A chip duct rides on a router's saddle. Please design its upper sheet, which also closes both ends. Datum: z = 0 on the saddle's arm, x as given.

The floor sheet's upper face runs level at z = 2 from x = -208 to -160, up to z = 42 at x = -120, level to 88, up at 45° to z = 170, and level to x = 348. Side plates stand 126 mm apart and will be cut to your outline.

Inlet: a 100 mm spigot, wall 2, 50 long, pointing to -x, axis at z = 58, ending at x = -260. Outlet: a 120 mm spigot, wall 2, 50 long, pointing up at x = 283, ending at z = 280. Both start from your sheet.

Air at 900 m³/h carries chips and dust; nothing may lodge. 80 a year.

The spigots fix two faces: an upright one at x = -210 and a level one at z = 230. One strip of 2 mm DC01, 126 mm wide, joins them with four bends, so no seam crosses the top.

From the inlet face the sheet turns level at z = 115, which leaves 7 mm above the spigot for its weld. It then climbs at 45° beside the floor, runs level under the outlet and turns down 62 mm to close the end.

Holes of 96 and 116 mm match the bores of the spigots, so no ledge catches chips there. The slope is the narrowest place: 126 x 55 = 6,900 mm², 12% less than the 100 mm hose. Air speeds up there to 36 m/s instead of dropping its load.

With nothing between inlet and floor, chips would lodge there: the bore ends at z = 10, but the floor lies at z = 2 for 48 mm, a hollow 8 mm deep before the ramp. The inlet face would also shelter the two lower corners beside the round bore, where a raised floor alone would still let chips lie. So a round-to-rectangular transition of 2 mm DC01 is welded to the back of the inlet face. It widens from the bore to 121 x 68.5 mm inside at x = -123, where it lands on the ramp of the given floor.

Its bottom climbs at 21° from the bore's lower edge to z = 42, level with the floor beyond. Below the bore's axis no wall opens by more than 10°, so no corner is sheltered. In the full section behind it, 126 x 71 mm, air still runs at 28 m/s.

The transition is bent in two halves, with nine light strokes to a corner, and welded in before floor and side plates go on; 0.5 mm of room lets it pass between them. After coating, a bead of polyurethane sealer fills the step at its far edge all round, laid through the inlet from 140 mm away. Two 8 mm holes low in the inlet face drain the space outside the transition when the duct is washed for coating. Powder hardly reaches that space, but neither do chips.

Laser cutting and a press brake need no special tool. The duct is powder-coated after welding.

The part in CadQuery (millimetres):

```python
"""Duct roof, with the transition behind its inlet."""

import math

import cadquery as cq

SHEET = 2  # thickness of the duct's sheets, and wall of its spigots
SADDLE_Z = (847, 1290)
ARM_T = 20
ARM_TOP = SADDLE_Z[1] + ARM_T
HOSE = 100
RISER = 120
DUCT_Y = (-270, -140)
DUCT_ROOF = ((-210, 1310), (-210, 1425), (80, 1425), (195, 1540), (350, 1540), (350, 1478))
DUCT_INLET_Z = 1368
DUCT_OUTLET_X = 283
TRANSITION = (-123, 125, 40, 112.5)  # its far end, outside: x, width, and bottom and top above the arm
TRANSITION_PLAY, FACETS = 0.3, 8  # its round end stands that far outside the bore, so no edge faces the air; flats in each corner
DRAIN = (8, 52, 10)  # holes to the space outside the transition: diameter, distance from the middle, height


def beside(points, distance):
    """The line that runs that far to the left of a polyline."""
    corners = [cq.Vector(*p) for p in points]
    ways = [(b - a).normalized() for a, b in zip(corners, corners[1:])]
    lefts = [cq.Vector(-w.y, w.x) for w in (ways[0], *ways, ways[-1])]
    return [(p + (a + b) * (distance / (1 + a.dot(b)))).toTuple()[:2] for p, a, b in zip(corners, lefts, lefts[1:])]


def folded(points, t, width):
    """Folded sheet: one face runs through the points, the metal lies to their left, and the inner radius is t."""
    other = beside(points, t)
    turns_left = [
        (cq.Vector(*b) - cq.Vector(*a)).cross(cq.Vector(*c) - cq.Vector(*b)).z > 0
        for a, b, c in zip(points, points[1:], points[2:])
    ]
    sheet = cq.Workplane("XZ").polyline(points + other[::-1]).close().extrude(width / 2, both=True)
    for p, q, left in zip(points[1:-1], other[1:-1], turns_left):
        for (x, z), radius in ((p, 2 * t if left else t), (q, t if left else 2 * t)):
            sheet = sheet.edges(cq.selectors.NearestToPointSelector((x, 0, z))).fillet(radius)
    return sheet


DUCT_W = DUCT_Y[1] - DUCT_Y[0]


def on_duct(points):
    return [(x, z - ARM_TOP) for x, z in points]


def bent_ring(x, w, h, middle, radius):
    """Points of a rounded rectangle across the duct, whose corners are bent in flats."""
    spots = []
    for turn, (u, v) in zip((0, 90, 180, 270), ((1, 1), (-1, 1), (-1, -1), (1, -1))):
        for k in range(FACETS + 1):
            angle = math.radians(turn + 90 * k / FACETS)
            y = u * (w / 2 - radius) + radius * math.cos(angle)
            z = v * (h / 2 - radius) + radius * math.sin(angle)
            spots.append((x, y, middle + z))
    return spots


def transition(inset):
    """Leads from the round bore to the duct's full section. inset: how far inside its outer face."""
    x, w, low, high = TRANSITION
    d = HOSE + 2 * TRANSITION_PLAY - 2 * inset
    near = bent_ring(DUCT_ROOF[0][0] + SHEET, d, d, DUCT_INLET_Z - ARM_TOP, d / 2 - 0.1)
    far = bent_ring(x, w - 2 * inset, high - low - 2 * inset, (low + high) / 2, 2 * SHEET - inset)
    sides = [[near[k - 1], near[k], far[k], far[k - 1]] for k in range(len(near))]
    faces = [
        cq.Face.makeFromWires(cq.Wire.makePolygon([cq.Vector(*p) for p in edge], close=True))
        for edge in (near, far, *sides)
    ]
    return cq.Workplane(obj=cq.Solid.makeSolid(cq.Shell.makeShell(faces)))


inlet = cq.Workplane("YZ", origin=(DUCT_ROOF[0][0], 0, 0))
outlet = cq.Workplane("XY", origin=(DUCT_OUTLET_X, 0, DUCT_ROOF[-2][1] - ARM_TOP))

roof = (
    folded(on_duct(DUCT_ROOF[::-1]), SHEET, DUCT_W - 2 * SHEET)
    .union(transition(0))
    .cut(transition(SHEET))
    .cut(inlet.center(0, DUCT_INLET_Z - ARM_TOP).circle(HOSE / 2 - SHEET).extrude(SHEET))
    .cut(outlet.circle(RISER / 2 - SHEET).extrude(-SHEET))
    .cut(inlet.pushPoints([(y, DRAIN[2]) for y in (-DRAIN[1], DRAIN[1])]).circle(DRAIN[0] / 2).extrude(SHEET))
)

result = roof
```
